A relay's armature has to throw two contact blades at once, while mains on the contacts stays apart from the coil. This part passes the motion on. Positions are along the stroke from the blades' roots; heights are above the circuit board.

- Armature tail: its face, flat and 10.4 mm wide, stands at -7.58 mm released and at -6.90 pulled in, at height 16.2.
- Blades: two, 7 mm apart, each 4 mm wide, near faces at about -0.43. They must stay untouched at rest and be moved about 0.5 mm.
- Each blade lies behind a fixed contact, from -1.93 to -1.33, with a window 1.8 mm square at height 16.2.
- Guide: an opening 8.3 x 1.4 mm, from height 15.6 to 17.0, in a wall at -6 that is about 1 mm thick there.
- Wall between the poles, midway between the blades: open for the plate from the guide as far as -2.12, closed beyond.
- Blade load about 1 N each.
- Must slide freely without grease, at up to 60 °C; V-0.
- 100,000 a year.

Both poles must switch together, so one plate with two prongs does the work. It is moulded in PBT-GF30 V0, which insulates and stays stiff.

The length follows from the stroke: from the released tail at -7.58 to a nose at -0.60 is 6.98 mm. That leaves 0.17 mm of free play to the blades. The tail moves 0.68 mm, so the blades are pushed 0.51.

The plate is 8.1 x 1.2 mm in a guide of 8.3 x 1.4. That guide is only about 1 mm deep and would by itself let the plate skew some 7°; the tail keeps it square, as its flat face bears across the plate's whole width. Both blades press within that width, so their load does not turn the plate and jam it. The prongs are 1.1 mm wide and 2.6 long, centred 7 mm apart. In the 1.8 mm windows they keep 0.35 mm at each side and 0.3 above and below, and they press each blade on its centreline, so it does not twist. At full stroke the plate's shoulder is still 0.4 mm short of the wall between the poles and 0.6 mm short of the fixed contacts. Rounded ends let the swinging tail roll on the plate.

The model, in OpenSCAD:

```openscad
// Pusher. The armature's tail drives it; a prong reaches through each break contact to the middle of its blade

$fn = 96;

POLE_HEIGHT = 24;
IRON_T = 1.2;
ARMATURE_SWING = 5;
TAIL_X = -7.5;
PUSHER_W = 8.1;
PUSHER_T = 1.2;
PUSHER_HEIGHT = 16.2;
PRONG_W = 1.1;
PRONG_L = 2.6;
NOSE_X = -0.6;
ROW_PITCH = 7;
PUSHER_STROKE = (POLE_HEIGHT - PUSHER_HEIGHT) * sin(ARMATURE_SWING);
eps = 0.01;

// Of its 0.68 stroke, 0.17 is free play to the bowed blades, 0.35 throws them and 0.16 is overtravel
length = NOSE_X - (TAIL_X + IRON_T / 2 - PUSHER_STROKE);

module pusher() {
    translate([NOSE_X, 0, PUSHER_HEIGHT])
        difference() {
            rotate([90, 0, 0])
                linear_extrude(PUSHER_W, center = true)
                    translate([-length / 2, 0])
                        offset(r = 0.55) offset(delta = -0.55)
                            square([length, PUSHER_T], center = true);
            cube([2 * PRONG_L, ROW_PITCH - PRONG_W, PUSHER_T + 2 * eps], center = true);
        }
}

pusher();
```
